Coolant hoses and battery clips are hung up on the back of a workshop machine when it is not in use.

- Mounting surface: an upright cover of 1 mm steel, with nothing behind it to stiffen it.
- Hose: 16 mm outside diameter, coiled. Two strands cross the support side by side, 40 and 58 mm out from the cover's face.
- Weight hung up: 10 N. People also tug at the hose instead of lifting it off.
- On one of the three positions, two spring battery clips bite on the free end, side by side.
- Room: 100 mm out from the cover.
- The hose must not slide off when the machine is rolled over a sill.
- Three to a machine, 6,000 a year.

The hung weight is small; the tugs and the thin cover decide the shape. I fold the hook from 3 mm S235, laser cut and powder coated.

The arm is 36 mm wide and reaches 76 mm. The outer hose strand ends 66 mm from the cover, so it lies inside the lip with 7 mm to spare. The lip stands 22 mm above the arm, higher than the 16 mm hose, and gives the battery clips an edge to bite on. Its top corners are rounded to 5 mm for hands.

A pull at the lip bends the arm's root. With a section modulus of 36 × 3² / 6 = 54 mm³ and a 72 mm lever, the steel yields at about 235 × 54 / 72 = 175 N, far above the 10 N hung there.

The cover is weaker than the hook, so the foot spreads to 60 × 90 mm. That lengthens the lever of the spot welds and keeps the sheet from denting.

The part in CadQuery (millimetres):

```python
"""Hook."""

import cadquery as cq

HOOK_T = 3
HOOK_W = 36
HOOK_REACH = 76
HOOK_LIP = 25
HOOK_NECK, HOOK_FOOT = 8, (60, 90)  # the foot spreads a pull over the thin cover

# A strip of sheet, bent at each corner with an inside radius of HOOK_T.
hook = (
    cq.Workplane("YZ")
    .moveTo(0, -HOOK_NECK)
    .lineTo(0, -HOOK_T)
    .tangentArcPoint((2 * HOOK_T, 2 * HOOK_T))
    .lineTo(HOOK_REACH - 2 * HOOK_T, HOOK_T)
    .tangentArcPoint((HOOK_T, HOOK_T))
    .lineTo(HOOK_REACH - HOOK_T, HOOK_LIP)
    .lineTo(HOOK_REACH, HOOK_LIP)
    .lineTo(HOOK_REACH, 2 * HOOK_T)
    .tangentArcPoint((-2 * HOOK_T, -2 * HOOK_T))
    .lineTo(2 * HOOK_T, 0)
    .tangentArcPoint((-HOOK_T, -HOOK_T))
    .lineTo(HOOK_T, -HOOK_NECK)
    .close()
    .extrude(HOOK_W / 2, both=True)
    .edges("|Y")
    .edges(">Z")
    .fillet(5)
)

foot = (
    cq.Workplane("XY", origin=(0, 0, -HOOK_NECK - HOOK_FOOT[1]))
    .box(HOOK_FOOT[0], HOOK_T, HOOK_FOOT[1], centered=(True, False, False))
    .edges("|Y")
    .fillet(5)
)

result = hook.union(foot)
```
